When a door latch closes, its steel lever swings up behind a stainless catch and draws the door onto its seal. Metal must not rub on metal there, since that would shed particles next to a cleanroom. Please design the rubbing piece that sits in the lever's nose.

The nose is 10 mm wide and 5.5 mm thick, with a 4 mm hole through it, 23 mm from the lever's axis. When latched, the catch's flat face is 2 mm in front of the nose. A ramp leads up to that face, rising 3.5 mm over 13 mm. The lever is still turning while it climbs, so the ramp meets the nose at changing angles.

The seal presses each latch with about 70 N. A tug of 150 N on the door can add nearly all of that to one latch, so allow 200 N with the lever at rest. No grease is allowed, and isopropanol is wiped over it. We use 800 a year.

Acetal slides dry on stainless and stands isopropanol, so the piece is a small acetal button, turned from bar. A mould would not pay at 800 a year.

The head is 10 mm across, as wide as the nose, and 2 mm thick, which fills the space to the catch. Its middle is a 6 mm flat. Round that, a cone falls away at the ramp's own slope, 3.5 in 13, so the ramp meets it along a line of the cone and not at an edge. Being round, it meets the ramp in the same way at every lever angle.

At rest, even half the flat is enough: 200 N on 14 mm² is 14 MPa, which acetal bears easily.

The shank is 4.08 mm thick and presses into the 4 mm hole, so it needs no glue or screw. It is 5 mm long and stops 0.5 mm short of the lever's back. Its end is tapered to 3.5 mm to start it in the hole.

CAD program (OpenSCAD, mm):

```openscad
// Latch glide.

$fn = 96;

NOSE = 5;
GLIDE_T = 2;
GLIDE_FLAT = 6;
GLIDE_SHANK = 4.08;
GLIDE_L = 5;
RAMP = 3.5;  // draws the door onto its gasket
RAMP_L = 13;

shank = GLIDE_SHANK / 2;
rim = GLIDE_T - (NOSE - GLIDE_FLAT / 2) * RAMP / RAMP_L;

module glide() {
    rotate_extrude()
        polygon([
            [0, -GLIDE_L],
            [shank - 0.3, -GLIDE_L],
            [shank, 0.8 - GLIDE_L],
            [shank, 0],
            [NOSE, 0],
            [NOSE, rim],
            [GLIDE_FLAT / 2, GLIDE_T],
            [0, GLIDE_T]
        ]);
}

glide();
```
